- Closes the top of an instrument's electronics bay and joins what meets there.
- Datum: the rear face of the upright deck, the top edge of the side walls, and the middle. Sizes in mm.
- Side walls: 2 mm steel, 596 apart inside.
- Deck: rises 52 above the walls. It needs M4 threads at -235, 100 and 235 from the middle, 40 up.
- Rear panel: its inner face is 336 back. M4 threads at -250, 0 and 250, 16 down.
- Top cover: stands on the roof, with 4.2 screws from below at 200 either side, 150 and 290 back. It must shift sideways by 1.5 to set its seams.
- Hinge plates: 5 thick, 261 to 266 from the middle, with tabs 113 to 133 back. A steel tube under the roof, its top 2 below the datum, takes their load.
- Door levers and gas springs swing through the roof's plane, 270 to 291 from the middle and 17 to 61 back.
- 300 a year; no hardened tools.

Deck and rear panel both need upright faces with threads, and the bay needs a lid. One sheet with two bends gives all three. It is 2 mm DC01, cut by laser and bent to a 2 mm inside radius, then welded between the walls and powder-coated.

The front flange stands 50 mm up behind the deck; the rear one hangs 28 mm below the sheet. Each has three 5.4 mm holes for pressed-in M4 nuts, since 2 mm of steel is too thin for a sound M4 thread. The holes lie well away from the bends, so they stay round.

An opening at each side, 48 mm wide and reaching 95 mm back, lets the levers and gas springs through. It also cuts away the ends of the front flange.

Slots of 5.2 x 20.2 mm locate the hinge plates' tabs for welding, with 0.1 mm all round. The cover's screws pass through slots of 4.5 x 7.5 mm, which allow about 1.6 mm each way sideways.

The model, in CadQuery:

```python
"""Roof. x = 0 is the middle, y runs back and z up; the brief's datum lies at y = -70, z = 608."""

import cadquery as cq

T = 2
INNER = 298
ROOF_Z = 606
PAN_REAR = 266
PLATE_T = 5
DECK_Y, DECK_T, DECK_Z = -75, 5, (288, 660)
HINGE = (17, 685)
LUG_X = 261
LUG_TAB = (26, 46)
CLINCH = 5.4
SIDES = (-1, 1)

TOP_HOLES = [(x, y) for x in (-200, 200) for y in (80, 220)]
REAR_HOLES = [(x, z) for x in (-250, 0, 250) for z in (98, 592)]
DECK_HOLES = [(x, z) for x in (-235, 100, 235) for z in (299, 648)]

front, rear = DECK_Y + DECK_T, PAN_REAR

# Bent sheet: front flange up, rear flange down
roof = (
    cq.Workplane("YZ")
    .polyline([
        (front, DECK_Z[1] - 2),
        (front, ROOF_Z),
        (rear - T, ROOF_Z),
        (rear - T, 578),
        (rear, 578),
        (rear, ROOF_Z + T),
        (front + T, ROOF_Z + T),
        (front + T, DECK_Z[1] - 2),
    ])
    .close()
    .extrude(INNER, both=True)
)
for y, z, r in (
    (front + T, ROOF_Z + T, T),
    (front, ROOF_Z, 2 * T),
    (rear - T, ROOF_Z, T),
    (rear, ROOF_Z + T, 2 * T),
):
    roof = roof.edges(cq.selectors.NearestToPointSelector((0, y, z))).fillet(r)

# Hinge corners
corners = (
    cq.Workplane("XY", origin=(0, 0, ROOF_Z))
    .pushPoints([(s * INNER, HINGE[0] - 92) for s in SIDES])
    .rect(96, 200)
    .extrude(DECK_Z[1] - ROOF_Z)
    .edges("|Z")
    .fillet(4)
)

# Lug tab slots, with 0.1 play all round
tabs = (
    cq.Workplane("XY", origin=(0, 0, ROOF_Z))
    .pushPoints([(s * (LUG_X + PLATE_T / 2), HINGE[0] + sum(LUG_TAB) / 2) for s in SIDES])
    .rect(PLATE_T + 0.2, LUG_TAB[1] - LUG_TAB[0] + 0.2)
    .extrude(T)
)

top_slots = (
    cq.Workplane("XY", origin=(0, 0, ROOF_Z))
    .pushPoints(TOP_HOLES)
    .slot2D(4.5 + 3, 4.5)
    .extrude(T)
)
deck_holes = (
    cq.Workplane("XZ", origin=(0, front, 0))
    .pushPoints(DECK_HOLES)
    .circle(CLINCH / 2)
    .extrude(-T)
)
rear_holes = (
    cq.Workplane("XZ", origin=(0, rear, 0))
    .pushPoints(REAR_HOLES)
    .circle(CLINCH / 2)
    .extrude(T)
)

result = roof.cut(corners).cut(tabs).cut(top_slots).cut(deck_holes).cut(rear_holes)
```
